- Carries the lever's torque through a cabinet door to a metal coupler, 90° each way. It must accept the coupler only when lever and switch agree, and insulate the lever's screw from it.
- Datum: axis and door's outer face, z = 0, outward positive; lever at 0, hanging down.
- Door frame: recess 42.7 across, z 2 to 5; bore 38.5 to z 13; then an opening of 35.25. An O-ring 35 × 2 seals in the bore, to IP65.
- Behind the door's 40 mm hole: a cup 37 wide inside, its lip at z -18.5 or farther back.
- Lever: flats 20.2 apart at z 17.4 and 19.9 at z 31; M4 screw 11.5 above the axis, its tip at z 23.
- Coupler: 20 across; wings to radius 14, z -15 to -1, 6.5 wide (right) and 5 (left); 7 mm nose at z 13.5. It may sit 5.5 farther back or 3 farther forward.
- Loads: 20 N m; 200 N straight out.
- 10,000 a year.

Insulation asks for plastic and the torque for a stiff one, so the driver is moulded in PA6-GF30.

- **Pull:** a flange 42.2 mm across bears on the frame's step.
- **Seal:** a 35 mm seat leaves the 2 mm O-ring a gap of 1.74 mm, a squeeze of 13%.
- **Head:** two flats, 20 mm apart, turn the lever with 0.1 mm of play a side. The head is cored 14 mm wide, which also makes room for the coupler's nose. The lever's screw ends in a brass insert, in a blind hole with 2.5 mm of plastic under it.
- **Jaws:** 0.5 mm wider than each wing. With the coupler 5.5 mm back, 8.5 mm of the wings still engage. Each takes 20/0.024 = 833 N on about 26 mm², or 32 MPa.
- **Bars:** three ribs below the axis leave gaps of at most 3.8 mm. The narrower wing is 5 mm, so a coupler standing a quarter turn out cannot enter.

A tapered mouth leads the coupler in.

The part in build123d (millimetres):

```python
"""Driver. It insulates the lever's screw from the shaft. Its jaws keep the wings of a coupler that sits up to 5.5 farther back. Here z = 0 lies 17 outside the door's outer face."""

from build123d import *

DRAFT, WALL = 0.5, 2.5
FRAME_D = 15
LEVER_SCREW_Y = 11.5
INSERT_D = 5
DRIVER_D, DRIVER_Z, SEAL_D, SEAL_Z, DRIVER_BORE, HEAD_W, HEAD_Z = 38.2, 0.4 - FRAME_D, 35, -5.5, 30, 20, 14
COUPLER_D = 20
WING_R = 14
WING_Z = -32
WINGS = (6.5, 5)
WARD_T, WARD_PITCH = 3.5, 6.5  # the gaps between the driver's lower ribs are narrower than either wing
CUT, CENTRE = Mode.SUBTRACT, [(0, 0)]


def drawn(sketch, z0, z1, mode=Mode.ADD, on=Plane.XY):
    """Extrudes a sketch from z0 to z1, narrowing by the draft."""
    solids = [Solid.extrude(face, (0, 0, z1 - z0)) for face in sketch.faces()]
    solids = [s.draft(s.faces() - s.faces().filter_by(Plane.XY), Plane.XY, DRAFT if z1 > z0 else -DRAFT) for s in solids]
    add([on.offset(z0) * s for s in solids], mode=mode)


def blocks(places, w, h, z0, z1, mode=Mode.ADD, r=0, on=Plane.XY):
    """Drafted ribs, pads or pockets, w x h at z0."""
    with BuildSketch(mode=Mode.PRIVATE) as plan, Locations(*places):
        RectangleRounded(w, h, r) if r else Rectangle(w, h)
    drawn(plan.sketch, z0, z1, mode, on)


def rounds(places, d, z0, z1, mode=Mode.ADD):
    """Drafted bosses or cored holes, d across at z0."""
    with BuildSketch(mode=Mode.PRIVATE) as plan, Locations(*places):
        Circle(d / 2)
    drawn(plan.sketch, z0, z1, mode)


back, shoulder, roof = WING_Z, SEAL_Z - 1.5, -1
bore, journal, screw = DRIVER_BORE / 2, DRIVER_D / 2, [(0, LEVER_SCREW_Y)]
with BuildPart() as driver:
    with BuildSketch(Plane.XZ):  # skirt, flange, journal and seat of the O-ring
        Polygon((bore, back), (bore + 2.8, back), (bore + 3, DRIVER_Z), (journal + 2, DRIVER_Z), (journal + 1.95, DRIVER_Z + WALL), (journal, DRIVER_Z + WALL),
                (journal - 0.1, shoulder), (SEAL_D / 2, shoulder), (SEAL_D / 2 - 0.1, roof), (0, roof), (0, roof - 3), (bore - 0.3, roof - 3), align=None)
    revolve()
    with BuildSketch(mode=Mode.PRIVATE) as head:
        Circle(SEAL_D / 2 - 0.5)
        Rectangle(HEAD_W, SEAL_D, mode=Mode.INTERSECT)
    drawn(head.sketch, roof, HEAD_Z)
    blocks(CENTRE, HEAD_W - 6, SEAL_D - 8, roof - 3, HEAD_Z - 3, CUT, r=4)
    rounds(screw, 10, HEAD_Z - 2, 2)
    for side, wing in zip((1, -1), WINGS):  # jaws for the coupler's wings
        blocks([(side * (COUPLER_D / 2 + 2.75), y * (wing / 2 + 2)) for y in (1, -1)], 5.5, 4, roof - 3, back)
    blocks([(x, COUPLER_D / 2 + 2.4) for x in (-5, 5)], 4, 5.4, HEAD_Z - 2, back)  # ribs that centre the coupler from above
    with BuildSketch(mode=Mode.PRIVATE) as wards:  # ribs that bar the wings unless the lever stands as the switch does
        with GridLocations(WARD_PITCH, 0, 3, 1):
            Rectangle(WARD_T, DRIVER_D, align=(Align.CENTER, Align.MAX))
        Circle(bore + 1, mode=Mode.INTERSECT)
        Circle(COUPLER_D / 2, mode=CUT)
    drawn(wards.sketch, HEAD_Z - 2, back)
    with BuildSketch(Plane.XZ):  # tapered mouth
        Polygon((0, back), (WING_R - 2, back), (COUPLER_D / 2, back + 2), (0, back + 2), align=None)
    revolve(mode=CUT)
    rounds(screw, INSERT_D, HEAD_Z, HEAD_Z - 9.5, CUT)

result = driver.part
```
